On the inner end of a drive wheel's shaft sit a ball bearing and, behind it, the gear. This part keeps that stack on the shaft.

- Shaft: 25 mm, with an M6 thread 13 mm deep on its axis. Its end lies 0.3 mm below the face of the bearing's inner ring.
- Bearing: the inner ring is 32 mm across outside. The outer ring stands still and must not be touched.
- A recess of the gear cover surrounds the part: 40 mm across, with its floor 6 mm beyond the bearing's face. Nothing may rub there.
- Load: when the wheel scrubs sideways, the shaft pulls outward with up to 1.4 kN.
- It turns with the shaft at 100 rpm, in grease.
- 400 a year.

Only 6 mm of depth is free, so the fastener's head has to sink into the part. A disc 5.5 mm thick with a countersink for an M6 screw ends flush and clears the cover by 0.5 mm.

The diameter is 31 mm. That covers almost the whole face of the inner ring and stays inside its 32 mm edge, clear of the standing outer ring. As the shaft ends 0.3 mm short, the disc clamps the ring and not the shaft. The pull spreads over the ring between 25 and 31 mm: 1,400 / 264 mm² = 5 MPa. In the screw it makes 1,400 / 20 = 70 MPa.

C45 is firm enough under a countersunk head. The part is turned from bar, drilled, countersunk and parted off, with the outer edge of its free face chamfered by 0.5 mm.

CAD program (CadQuery, mm):

```python
"""Axle washer."""

import cadquery as cq

CLEAR = {3: 3.4, 4: 4.5, 5: 5.5, 6: 6.6, 8: 9, 10: 11, 12: 13}
SUNK_HEAD = 2.24
AXLE_WASHER = (31, 5.5, 6)  # diameter, thickness, screw


def end_washer(d, t, screw):
    return (
        cq.Workplane("XY")
        .circle(d / 2)
        .extrude(t)
        .faces(">Z")
        .edges()
        .chamfer(0.5)
        .faces(">Z")
        .workplane(origin=(0, 0, t))
        .cskHole(CLEAR[screw], SUNK_HEAD * screw, 90)
    )


result = end_washer(*AXLE_WASHER)
```
